Eight rows of magnets on a servo motor's rotor need a steel core, built from this sheet to a height of 54 mm; 3.24 million sheets are needed a year. The core is pressed on a knurled shaft seat 22 mm across, and each magnet has a flat base 16 mm wide with 0.3 mm chamfers, is 3.5 mm thick in the middle, and must end at 51 mm over the round outside, with its middle at 0° and every 45° from there. The magnets are glued on and banded, the flux in the core is steady, and the rotor gives up to 10.5 Nm at speeds to 6,000 rpm.

Steady flux causes little loss in the core, so thin, costly sheet would gain nothing. I take 0.5 mm M400-50A, stamped in a progressive die, with bonding varnish on the strip to hold the packs together.

The magnets fix the outline: 25.5 mm less 3.5 mm puts eight flats 22 mm from the axis. Between each two flats a nose stands 1 mm high. The noses leave 16.2 mm for a 16 mm magnet, so they set its place while the glue cures and back it up afterwards. The peak torque is only about 10.5 / 0.022 / 24 = 20 N on a magnet, if each row has three. Corners of 0.25 mm stay clear of the magnets' chamfers.

The bore is 21.96 mm, 0.04 mm tight on the seat. Eight 4 mm holes take about 8% off the sheet's weight, and they are punched at the same station as the bore, so that they run true to it.

The model, in CadQuery:

```python
"""Rotor lamination."""

from math import cos, radians, sin
import cadquery as cq

POLES = 8
ROTOR_SHEET = 0.5
ROTOR_FLAT, MAGNET_W, NOSE_H = 22, 16, 1
ROTOR_HOLE_D, ROTOR_HOLE_R = 4, 16.5
TIGHT = 0.04  # press fits
SEAT_D = 22


def polar(r, angle):
    return r * cos(radians(angle)), r * sin(radians(angle))


def circle_of(r, count, start=0):
    return [polar(r, start + k * 360 / count) for k in range(count)]


def rotor_outline():
    """Eight flats for the magnets with a nose between each two, as (x, y)."""
    half = MAGNET_W / 2 + 0.1
    pole = [(ROTOR_FLAT + NOSE_H, -half), (ROTOR_FLAT, -half), (ROTOR_FLAT, half), (ROTOR_FLAT + NOSE_H, half)]
    return [(x * c - y * s, x * s + y * c) for c, s in circle_of(1, POLES) for x, y in pole]


ROTOR_HOLES = circle_of(ROTOR_HOLE_R, POLES)
ROTOR_BORE = SEAT_D - TIGHT

result = (
    cq.Workplane("XY")
    .polyline(rotor_outline())
    .close()
    .extrude(ROTOR_SHEET)
    .edges("|Z")
    .fillet(0.25)
    .faces(">Z")
    .workplane(origin=(0, 0, 0))
    .hole(ROTOR_BORE)
    .pushPoints(ROTOR_HOLES)
    .hole(ROTOR_HOLE_D)
)
```
